One half of a hand-held toy controller that children shake hard. It carries the circuit board. 100,000 a year.

x from nose to tail, y across, z up from the seam, in mm.

- Meets the other half along (0,13) (5,-4) (19,-20) (36,-26) (111,-26) (117,-18) (117,8) (110,20) (102,20) (98,13) (48,13) (28,26) (6,25). Raised bands on both halves stand 0.5 outside this line, at x 1 to 42 below y -1.5 and at x 110.5 to 116.7. So do pads on the y -26 side: 0.8 at x 93 to 110, 0.4 at x 49 to 63.
- Screws, 2 mm, come from the other half at (10,17) (39.5,-20.5) (109,-19) (107,12). There it has sockets 4.3 wide, 1 deep.
- The board's upper face is at z 4, with screws at (31,2.5) and (75.5,-11).
- A switch cap, 11 x 5.6, slides 2 mm along x about (54,-8.4). Its skirt reaches z 12.9, its top z 17.1.
- A button, 19.6 high and centred on the seam, fills the face from (5,-4) to (19,-20) and runs on round the corner to about x 30. It hinges 3.8° on a 2.4 pin at (15.3,-1.8) that reaches z 12. Its flange, 5.5 along that face and 1.2 thick, lies at (26.2,-15.2) and reaches z 12 too.
- A 2.4 cord leaves the tail at y -6.5. Inside, it has a collar 5.4 across and 2.5 long.
- 850 mm drop.

The screws come from the other half, so this one shows no heads and needs only bosses with 1.7 mm pilots. The bosses stand 1 mm past the seam and enter the sockets. That lines up the two halves before any screw is driven, and keeps them from shifting in a drop.

It is an ABS moulding with 1.4 mm walls that narrows away from the seam, so it leaves the mould along z without slides. Its roof is 14.5 mm above the seam and leaves 0.2 mm over the switch cap's skirt. The slot is 13.4 x 6.0 mm: the cap, its 2 mm of travel and 0.2 mm all round.

Two more bosses end at z 4 and carry the board. At the nose, a socket takes half of the button's hinge, and two ribs guide its flange. The button is simply trapped when the halves close. At the tail, a rib with half a cord hole holds the cord's collar against the end wall.

The model, in FreeCAD:

```python
"""Large grip cover. Here the seam lies at z = 14.5, not at 0 as in the brief."""

import math
import FreeCAD as App
import Part
from FreeCAD import Vector


def rect(u0, u1, v0, v1):
    return [(u0, v0), (u1, v0), (u1, v1), (u0, v1)]


WALL, RIB, DRAFT, FINE_DRAFT = 1.4, 1.2, 1.0, 0.6
FINE_TAPER = math.tan(math.radians(FINE_DRAFT))
PILOT, BOSS = 1.7, 4.2  # for 2 mm tapping screws
PLAY = 0.2
SLIDE_TRAVEL = 2.0
LAMINATE = 1.0
GRIP_HEIGHT, GRIP_SEAM, CORD_D, CORD_Y = 29.0, 14.5, 2.4, -6.5
LARGE_GRIP = [(0, 13), (5, -4), (19, -20), (36, -26), (111, -26), (117, -18), (117, 8), (110, 20), (102, 20), (98, 13), (48, 13), (28, 26), (6, 25)]
LARGE_SCREWS = [(10, 17), (39.5, -20.5), (109, -19), (107, 12)]
LARGE_HEAD = rect(1, 42, -30, -1.5)
BAND = 0.5
BUTTON_AT, BUTTON_ANGLE, BUTTON_SWING, BUTTON_DEPTH = (12, -12), -48.8, 3.8, 9.2
BUTTON_HINGE = (-5.5, BUTTON_DEPTH)
TRUNNION = 2.4
BUTTON_FLANGE = (9.0, 14.5)
BUTTON_WINDOW = [(-7.6, -10), (15, -10), (21.3, -5), (21.6, 0), (21.3, 5), (15, 10), (-7.6, 10), (-8.2, 0)]
GRIP_BOARD_Z = 17.5
GRIP_BOARD_SCREWS, GRIP_SWITCH_AT, CAP = [(31.0, 2.5), (75.5, -11.0)], (54.0, -8.4), (11.0, 5.6)


def dot(a, b):
    return sum(p * q for p, q in zip(a, b))


def face_of(points):
    return Part.Face(Part.makePolygon(points + points[:1]))


def solid_of(loops):
    solid = Part.Solid(Part.Shell([face_of(loop) for loop in loops]))
    if solid.Volume < 0:
        solid.reverse()
    return solid


def inset(outline, by):
    """The outline with every side moved inward."""
    inward = [((p[1] - q[1]) / math.dist(p, q), (q[0] - p[0]) / math.dist(p, q)) for p, q in zip(outline, outline[1:] + outline[:1])]
    return [tuple(c + by * (a + b) / (1 + dot(n, m)) for c, a, b in zip(p, n, m)) for p, n, m in zip(outline, inward[-1:] + inward, inward)]


def tiers(outline, rows):
    """An outline raised along z through rows of (level, inset)."""
    rings = [[Vector(u, v, level) for u, v in inset(outline, by)] for level, by in rows]
    return solid_of([rings[0], rings[-1], *([a[k - 1], a[k], b[k], b[k - 1]] for a, b in zip(rings, rings[1:]) for k in range(len(a)))])


def prism(outline, root, tip, draft=FINE_DRAFT):
    """A rib or pad: the outline at its root, narrowing by the draft toward its tip."""
    return tiers(outline, [(root, 0), (tip, abs(tip - root) * math.tan(math.radians(draft)))])


def turned(at, rows):
    """A round body about a vertical axis through rows of (level, diameter)."""
    u, v = at
    outline = [Vector(u, v, rows[0][0]), *(Vector(u + d / 2, v, level) for level, d in rows), Vector(u, v, rows[-1][0])]
    return face_of(outline).revolve(Vector(u, v, 0), Vector(0, 0, 1), 360)


def peg(at, d, root, tip):
    """A boss: d at its root, narrowing by the draft toward its tip."""
    return turned(at, [(root, d), (tip, d - 2 * abs(tip - root) * FINE_TAPER)])


def pilot(at, mouth, end, d=PILOT):
    """A cored hole for a tapping screw, with a lead-in."""
    return turned(at, [(mouth, d + 0.5), (mouth + 0.3, d), (end, d - 2 * (end - mouth) * FINE_TAPER)])


def socket(at, mouth, end, d):
    """A straight seat for a pin, with a lead-in."""
    return turned(at, [(mouth, d + 0.5), (mouth + 0.3, d), (end, d)])


BUTTON = App.Placement(Vector(*BUTTON_AT, GRIP_SEAM), App.Rotation(Vector(0, 0, 1), BUTTON_ANGLE))


def grip_body(outline, wall=0.0):
    """The upper half of a grip. With wall: the room inside."""
    rows = [(-wall, wall), (10.4 - wall * 0.4, wall + 0.2), (GRIP_SEAM - wall, wall * 0.6 + 3.8)]
    return tiers(outline, [(GRIP_SEAM + height, by) for height, by in rows])


def cord_hole(outline):
    return Part.makeCylinder(CORD_D / 2 + 0.05, 8, Vector(max(outline)[0] - 7, CORD_Y, GRIP_SEAM), Vector(1, 0, 0))


def grip_band(outline, region, rise):
    """The part of a half shell's raised skin that lies in the region."""
    rows = [(0, -BAND), (10.6, 0.2 - BAND), (GRIP_SEAM + rise, 3.8 - 1.6 * BAND + rise)]
    skin = tiers(outline, [(GRIP_SEAM + height, by) for height, by in rows])
    return skin.common(prism(region, GRIP_SEAM, GRIP_SEAM + 16, DRAFT))


def grip_shell(outline, head, screws):
    """A half shell with its screw bosses, and the notch and rib that hold the cord's collar."""
    tail, flank = max(x for x, _ in outline), min(y for _, y in outline)
    bands = [grip_band(outline, head, 0), grip_band(outline, rect(tail - 6.5, tail - 0.3, -30, 30), BAND)]
    shell = grip_body(outline).multiFuse(bands).removeSplitter().cut(grip_body(outline, WALL))
    inside = [peg(at, BOSS + 0.2, GRIP_SEAM + 14, GRIP_SEAM - 1) for at in screws]
    inside.append(prism(rect(tail - 5.5, tail - 4.1, CORD_Y - 4, CORD_Y + 4), GRIP_SEAM + 14, GRIP_SEAM))
    room = grip_body(outline, WALL / 2).fuse(Part.makeBox(tail, 80, 3, Vector(0, -40, GRIP_SEAM - 2)))
    shell = shell.multiFuse([body.common(room) for body in inside]).removeSplitter()
    # Raised pads on the flank
    pads = [prism([(a, flank + 0.8), (a + 0.6, flank - rise), (b - 0.6, flank - rise), (b, flank + 0.8)], GRIP_SEAM, GRIP_SEAM + height, DRAFT) for a, b, rise, height in ((tail - 24, tail - 7, 0.8, 5.5), (tail * 0.42, tail * 0.54, 0.4, 1.5))]
    shell = shell.multiFuse(pads).removeSplitter()
    holes = [pilot(at, GRIP_SEAM - 1, GRIP_SEAM + 9) for at in screws]
    return shell.cut([*holes, cord_hole(outline)])


def button_window():
    window = face_of([Vector(u, -4, v) for u, v in BUTTON_WINDOW]).extrude(Vector(0, 12.4, 0))
    return window.transformed(BUTTON.toMatrix())


def button_guides():
    """The socket of the button's trunnion, and the two ribs between which its flange moves."""
    stroke = (BUTTON_FLANGE[1] - BUTTON_HINGE[0]) * math.sin(math.radians(BUTTON_SWING))
    ribs = [prism(rect(*BUTTON_FLANGE, y, y + RIB), 13.6, 10) for y in (BUTTON_DEPTH - 2 * RIB - 0.05, BUTTON_DEPTH + stroke)]
    eye = peg(BUTTON_HINGE, TRUNNION + PLAY + 2 * RIB, 13.6, 10).cut(socket(BUTTON_HINGE, 10, 13.1, TRUNNION + PLAY))
    return [body.transformed(BUTTON.toMatrix()) for body in (*ribs, eye)]


x, y = GRIP_SWITCH_AT
part = grip_shell(LARGE_GRIP, LARGE_HEAD, LARGE_SCREWS)
part = part.multiFuse([*button_guides(), *(peg(at, BOSS + 0.2, GRIP_HEIGHT - 1, GRIP_BOARD_Z + LAMINATE) for at in GRIP_BOARD_SCREWS)]).removeSplitter()
part = part.cut([button_window(), *(pilot(at, GRIP_BOARD_Z + LAMINATE, GRIP_HEIGHT - WALL) for at in GRIP_BOARD_SCREWS)])
length, width = CAP[0] + SLIDE_TRAVEL + 0.4, CAP[1] + 0.4
slot = Part.makeBox(length, width, WALL, Vector(x - length / 2, y - width / 2, GRIP_HEIGHT - WALL))
slot = slot.makeFillet(1.2, [e for e in slot.Edges if e.BoundBox.ZLength > WALL / 2])
part = part.cut(slot)

result = part.removeSplitter()
Part.show(result)
```
